The last joint of a robot's wrist turns the gripper. This part is its driven gear, its spindle and the face that the gripper bolts to.

Datum: roll axis, gripper's mounting face, z up into the wrist, mm.
- Pinion: module 1, 22 teeth, 44 away, z 2 to 10.
- Two bearings, 30 × 42 × 7, at z 17 to 24 and 63 to 70, with a spacer between their inner rings.
- Fixed plate round the spindle, z 13 to 17, hole 38.
- Gripper motor inside: 22 diameter, 72 long, pilot 12 × 2, two M2 at ±8.5; its shaft points down.
- Gripper blocks below: M3 at x ±17 and ±27. They reach out to radius 40 and so pass under the pinion.
- Magnet, 4 × 2, at radius 28, 225°, facing up.
- 15 N m peak; 2.5 kg held 133 below the face.
- Two a year.

The motor has to go inside the bearings, which fixes the spindle: 30 mm outside and a 23 mm bore, so 3.5 mm of wall and 0.5 mm of air round the motor. At the circlip's groove 2.8 mm remains. One piece in 7075-T6 joins gear, spindle and flange without a joint to work loose. It is turned and bored, drilled, then hobbed.

44 mm between centres with a 22-tooth pinion gives 66 teeth, a 3:1 step. At 15 N m the teeth carry 455 N.

Below the teeth a 62 mm boss stands 2 mm proud. Without it the gripper's blocks would rub on the pinion as they pass beneath.

A 4 mm web closes the bore and takes the motor's face, pilot and screws. A 33.5 mm neck clears the fixed plate and stops the lower bearing, and a circlip at z 70 holds the upper one. The outer M3 threads go through; the inner ones are 5 mm deep.

CAD program (build123d, mm):

```python
"""Roll gear. The tool flange. Its hollow spindle holds the gripper's motor."""

import math
from build123d import *

Z = Vector(0, 0, 1)


def sin(degrees):
    return math.sin(math.radians(degrees))


def cos(degrees):
    return math.cos(math.radians(degrees))


def circle_of(d, count, first=0):
    return [(d / 2 * cos(first + k * 360 / count), d / 2 * sin(first + k * 360 / count)) for k in range(count)]


PITCH = {2: 0.4, 2.5: 0.45, 3: 0.5, 4: 0.7, 5: 0.8, 6: 1, 8: 1.25}  # ISO metric coarse
CLEAR = {2: 2.4, 2.5: 2.9, 3: 3.4, 4: 4.5, 5: 5.5, 6: 6.6, 8: 9}  # ISO 273 medium
CIRCLIPS = {12: (11.5, 1, 3.3, 1.8, 1.7, 3.3), 14: (13.4, 1, 3.5, 2.1, 1.7, 3.3), 16: (15.2, 1, 3.7, 2.2, 1.7, 3.4), 20: (19, 1.2, 4, 2.6, 2, 3.6), 30: (28.6, 1.5, 5, 3.5, 2, 4.2), 40: (37.5, 1.75, 6, 4.4, 2.5, 5.6)}
LEAD_IN = 0.5  # chamfer on shaft ends, spigots and bores
SLIDE = 0.02  # of a bearing's inner ring that no press sleeve reaches: it is pushed on by hand (g6)
HOME_D = 4
GLUE_GAP = 0.1
MODULE, BACKLASH = 1, 0.05
GEAR_TEETH = 66
GEAR_T = 8
GEAR_D = (GEAR_TEETH + 2) * MODULE
WRIST_SHAFT = 15
HOUSING_H = 53
TOOL_BOSS = 2  # keeps the palm clear of the pinion
ROLL_GEAR = [(62, TOOL_BOSS), (GEAR_D, GEAR_T), (33.5, WRIST_SHAFT - GEAR_T), (30 - SLIDE, HOUSING_H + 4)]
ROLL_WEB = 4
ROLL_HOME = circle_of(56, 1, 225)[0]
PALM_BOLTS = (17, 27)
GRIP_MOTOR_D = 22
GRIP_MOTOR_BOLTS = circle_of(17, 2)


def rounded(corners):
    """A flat face through corners (x, y) or (x, y, radius)."""
    points, edges, marks = [Vector(c[0], c[1]) for c in corners], [], []
    for k, c in enumerate(corners):
        p, r = points[k], c[2] if len(c) > 2 else 0
        a, b = (points[k - 1] - p).normalized(), (points[(k + 1) % len(points)] - p).normalized()
        half = math.acos(max(-1, min(1, a.dot(b)))) / 2
        marks.append((p + a * (r / math.tan(half)), p + (a + b).normalized() * (r / math.sin(half) - r), p + b * (r / math.tan(half))) if r else (p, None, p))
    for (start, middle, end), following in zip(marks, marks[1:] + marks[:1]):
        if middle is not None:
            edges.append(Edge.make_three_point_arc(start, middle, end))
        if (following[0] - end).length > 1e-6:
            edges.append(Edge.make_line(end, following[0]))
    return Face(Wire(edges))


def slab(corners, z, thickness, mode=Mode.ADD, plane=Plane.XY):
    """Extrudes an outline from height z above a plane."""
    face = corners if isinstance(corners, Face) else rounded(corners)
    extrude(plane.offset(z) * face, amount=thickness, dir=plane.z_dir, mode=mode)


def spun(points, origin=(0, 0, 0), axis=Z):
    """The solid of an outline of (diameter, height) turned about an axis."""
    solid = Solid.revolve(Face(Wire.make_polygon([(d / 2, 0, z) for d, z in points])), 360, Axis.Z)
    return solid.moved(Location(Plane(origin, z_dir=axis)) if axis != Z else Location(origin))


def contour(steps, inside=False):
    """(diameter, height) along steps of (diameter, length), with a lead-in on every edge that stands out."""
    points, z, out = [], 0, -1 if inside else 1
    for k, (d, length) in enumerate(steps):
        before, after = (steps[j][0] if 0 <= j < len(steps) else d - out * 9 for j in (k - 1, k + 1))
        lead = [LEAD_IN * (d > 0 and length > 1.2 and out * (d - other) > 1.5) for other in (before, after)]
        points += [(d - out * 2 * lead[0], z), (d, z + lead[0])] if lead[0] else [(d, z)]
        z += length
        points += [(d, z - lead[1]), (d - out * 2 * lead[1], z)] if lead[1] else [(d, z)]
    return points


def note(part, kind, **sizes):
    """Keeps a feature's sizes with the piece, as a drawing's hole table does."""
    part.__dict__.setdefault("table", []).append(dict(kind=kind, **sizes))


def done(part):
    piece = part.part
    piece.table = getattr(part, "table", [])
    return piece


def turned(part, outside, bore=None):
    length = sum(step[1] for step in outside)
    bore = [(bore, length)] if isinstance(bore, (int, float)) else bore
    add(spun(contour(outside) + (contour(bore, True)[::-1] if bore else [(0, length), (0, 0)])))
    note(part, "turned", outside=outside, bore=bore, length=length)


def groove(part, outer, d, low, width):
    add(spun([(d, low), (outer + 1, low), (outer + 1, low + width), (d, low + width)]), mode=Mode.SUBTRACT)
    note(part, "groove", d=d, outer=outer, z=low, width=width)


def circlip_groove(part, shaft, z, side):
    """DIN 471 groove whose bearing flank lies at z; the clip lies on that side of it."""
    root, width = CIRCLIPS[shaft][0], CIRCLIPS[shaft][1] + 0.1
    groove(part, shaft, root, z if side > 0 else z - width, width)


def at(points, z):
    return [Vector(p[0], p[1], z) for p in points]


def holes(part, points, way, d, depth, blind=False, sink=0, recess=None, tap=0, ream=False):
    """Holes from points along way. sink: a countersink's diameter; recess: a counterbore's diameter and depth."""
    core = round(tap - PITCH[tap], 2) if tap else d
    drilled = depth + (3 * PITCH[tap] if tap and blind else 0)
    mouth = [(sink, 0), (d, (sink - d) / 2)] if sink else [(recess[0], 0), recess, (d, recess[1])] if recess else [(d, 0)]
    floor = [(d, depth), *([(core, depth), (core, drilled)] if drilled > depth else []), (0, drilled + blind * core / 2 * math.tan(math.radians(20)))]
    add([spun([(0, 0), *mouth, *floor], Vector(p), way) for p in points], mode=Mode.SUBTRACT)
    note(part, "holes", points=[Vector(p) for p in points], way=way, d=d, core=core, depth=depth, drilled=drilled, blind=blind, sink=sink, recess=recess, tap=tap, ream=ream)


def tapped(part, points, way, m, depth, blind=True):
    holes(part, points, way, m, depth, blind, tap=m)


def cleared(part, points, way, m, depth, recess=None):
    holes(part, points, way, CLEAR[m], depth, recess=recess)


def gear_face(teeth, backlash=BACKLASH, tip=1, root=1.25):
    """Involute teeth of 20 degrees, one of them on the +x axis."""
    r = teeth * MODULE / 2
    base, low, high = r * cos(20), r - root * MODULE, r + tip * MODULE
    involute = lambda rho: math.degrees(math.tan(a := math.acos(min(base / rho, 1))) - a)
    half = lambda rho: math.degrees((math.pi * MODULE / 2 - backlash) / 2 / r) + involute(r) - involute(rho)
    polar = lambda rho, a: Vector(rho * cos(a), rho * sin(a))
    start = max(base, low + 0.3)
    edges = []
    for k in range(teeth):
        a, step = k * 360 / teeth, 360 / teeth
        foot = half(start) + math.degrees(0.12 / low)
        radii = (start, (start + high) / 2, high)
        edges += [Edge.make_line(polar(low, a - foot), polar(start, a - half(start))), Edge.make_three_point_arc(*[polar(p, a - half(p)) for p in radii]),
                  Edge.make_line(polar(high, a - half(high)), polar(high, a + half(high))),
                  Edge.make_three_point_arc(*[polar(p, a + half(p)) for p in radii[::-1]]), Edge.make_line(polar(start, a + half(start)), polar(low, a + foot)),
                  Edge.make_line(polar(low, a + foot), polar(low, a + step - foot))]
    return Face(Wire(edges))


def teeth_on(part, teeth, z, width):
    """Cuts spur teeth into a turned blank."""
    gaps = Face(Wire.make_circle(teeth * MODULE / 2 + 2 * MODULE), [gear_face(teeth, tip=1.02).outer_wire()])
    slab(gaps, z, width, Mode.SUBTRACT)
    note(part, "teeth", teeth=teeth, z=z, width=width, helix=0)


PALM_HOLES = [(side * x, 0) for side in (-1, 1) for x in PALM_BOLTS]

length = sum(step[1] for step in ROLL_GEAR)
with BuildPart() as gear:
    turned(gear, ROLL_GEAR, [(12, ROLL_WEB), (GRIP_MOTOR_D + 1, length - ROLL_WEB)])
    circlip_groove(gear, 30, TOOL_BOSS + WRIST_SHAFT + HOUSING_H, 1)
    cleared(gear, at(GRIP_MOTOR_BOLTS, 0), Z, 2, ROLL_WEB)
    tapped(gear, at(PALM_HOLES[1::2], 0), Z, 3, TOOL_BOSS + GEAR_T, False)
    tapped(gear, at(PALM_HOLES[::2], 0), Z, 3, 5)
    holes(gear, at([ROLL_HOME], 0), Z, HOME_D + GLUE_GAP, TOOL_BOSS + GEAR_T)
    teeth_on(gear, GEAR_TEETH, TOOL_BOSS, GEAR_T)

result = done(gear)
```
